- Cooling air enters through a power station's cover. This part turns most of it down under a shelf, past the heat sinks; a little should go over the shelf, to cool battery and controller.
- Datum: X from the partition, Y from the shelf's intake edge toward the battery, Z from the shelf's top.
- The shelf's upturned edge ends at X 1.5; its flat top ends at X 193. A side panel stands at X 211; the gap beside the shelf goes down to Z -108. Cover at Z 98.
- M4 nuts in the shelf: Y 9, X 38 and 158.
- The battery's clamp starts at Y 23 and is 52 mm high.
- A drip pan hangs on the intake side, its back at Y 18.5 and rim at Z 60, from M4 screws at X 48 and 148, Z 54. Full, it weighs about 0.35 kg: 3.4 N.
- Mains wires pass in a 12 mm grommet at X 183, Z 14.
- Yearly need: 1,200.

An upright plate with a foot is enough to turn the air, so this is one piece of 1.5 mm 5052 sheet, laser-cut with a single fold. The pan's 3.4 N is no burden for it.

The foot points toward the intake, because the battery's clamp stands only 3 mm behind the plate. It is 20 mm deep and ends level with the shelf's edge.

The plate is 97 mm high, 1 mm short of the cover, so it never props the cover up. It is 189 mm wide and keeps to the flat of the shelf. That leaves a strip about 18 mm wide open toward the side panel. At 98 mm high it measures some 1,800 mm², over three times the area of the seven holes, so more air slips over the shelf there than through them. Together they open 2,350 mm², over four times the holes alone: that is more than a little, and the heat sinks go without it. The strip must be closed with soft foam, glued to the plate's edge and the shelf's side, and cut round the rail under the cover. It must reach down to Z -108, or the air dips under it.

Seven 10 mm holes, 550 mm² together, feed the space over the shelf. Their centres are 68 mm up, so they clear both the pan's rim and the battery's clamp. Clinch nuts take the pan's screws, which so go in from the intake side alone.

CAD program (OpenSCAD, mm):

```openscad
// Baffle. Sends the intake air down into the tunnel, but for a little that passes over the shelf.
// Drawn turned half round: its origin is the brief's X 98, Y 20, Z 0, with X toward the partition and Y toward the intake.
// PARTITION_X, BAY_X and MAINS_X count from 10 mm short of the partition, and names in _Z from 104 mm over the shelf.

$fn = 96;
eps = 0.01;

SIDES = [-1, 1];
CLEAR = 4.5;   // M4 clearance hole
CLINCH = 5.4;  // M4 clinch nut, shank
SHEET = 1.5;
FLANGE = 20;
FLANGE_HOLE = 11;
DECK_Z = -6;
PARTITION_X = 10;
GROMMET_HOLE = 12;
SHELF_Z = -104;
BAY_X = 108;
MAINS_X = 193;  // the mains wires pass a grommet in the baffle
MAINS_Z = -90;
BAFFLE_SCREW_X = 60;
PAN_Z = -44;
PAN_SCREW_X = 50;
PAN_SCREW_DOWN = 6;

WIDTH = 2 * (BAY_X - PARTITION_X - 2 * SHEET - 0.5);
HIGH = DECK_Z - SHELF_Z - 1;

// A rectangle with only the corner at the origin rounded.
module round_corner(size, r) {
    hull() {
        translate([r, r]) circle(r);
        translate([r, 0]) square([size.x - r, size.y]);
        translate([0, r]) square([size.x, size.y - r]);
    }
}

// The L section of a bracket: its back at Y = 0, its foot toward +Y.
module angle(foot, high, t) {
    difference() {
        round_corner([foot, high], 2 * t);
        translate([t, t]) round_corner([foot, high], t);
    }
}

// Holes up through the foot, at points (x, y).
module sheet_holes(points, d, t = SHEET) {
    for (p = points)
        translate([p.x, p.y, -eps])
            cylinder(d = d, h = t + 2 * eps);
}

// Holes through the upright sheet, at points (x, z).
module back_holes(points, d, t = SHEET) {
    for (p = points)
        translate([p[0], -eps, p[1]])
            rotate([-90, 0, 0])
                cylinder(d = d, h = t + 2 * eps);
}

module baffle() {
    difference() {
        rotate([90, 0, 90])
            linear_extrude(WIDTH, center = true)
                angle(FLANGE, HIGH, SHEET);

        sheet_holes([for (s = SIDES) [s * BAFFLE_SCREW_X, FLANGE_HOLE]], CLEAR);
        back_holes([[BAY_X - MAINS_X, MAINS_Z - SHELF_Z]], GROMMET_HOLE);
        back_holes([for (k = [-3:3]) [20 * k, DECK_Z - SHELF_Z - 30]], 10);
        back_holes([for (s = SIDES) [s * PAN_SCREW_X, PAN_Z - PAN_SCREW_DOWN - SHELF_Z]], CLINCH);
    }
}

baffle();
```
